Four 6 mm motor leads leave a robot's elbow casting through a round port 38 mm wide. They need to be gripped and sealed there by a standard M25 x 1.5 cable gland with its lock nut, 30 mm across flats, and your part holds that gland in the port.

The port opens in the middle of a flat milled seat on a round boss, 66.5 mm across. Two M4 threads lie on the seat, opposite each other on a 54 mm circle round the port's centre. The nut has to sit inside the port.

The leads don't move here, but someone may tug on them. Dust and some spatter get this far. 400 a year.

A tug on a lead is all that this plate has to bear, and the gland needs a wall that its nut can clamp. A 3 mm disc of S235 does both. It is cut by laser, deburred and painted, with no machining.

The disc is 66 mm across, so it covers the 66.5 mm seat and doesn't stand over its edge. The gland's hole is 25.5 mm and central. The nut measures about 35 mm over its corners, so it goes into the 38 mm port with 1.7 mm to spare on each side.

Two 4.5 mm holes on the 54 mm circle take the M4 screws. Their heads stay about 6 mm clear of the gland's corners, so a spanner has some room, and 3.7 mm of metal remains outside each hole.

CAD program (CadQuery, mm):

```python
"""Port plate."""

import cadquery as cq

CLEAR = {4: 4.5}

BEAM_PORT_CIRCLE = 54
GLAND_HOLE = 25.5  # M25 x 1.5
SHEET = 3
PORT_PLATE = 33

result = (
    cq.Workplane("XY")
    .circle(PORT_PLATE)
    .circle(GLAND_HOLE / 2)
    .extrude(SHEET)
    .faces(">Z")
    .workplane(origin=(0, 0, SHEET))
    .polarArray(BEAM_PORT_CIRCLE / 2, 0, 360, 2)
    .hole(CLEAR[4])
)
```
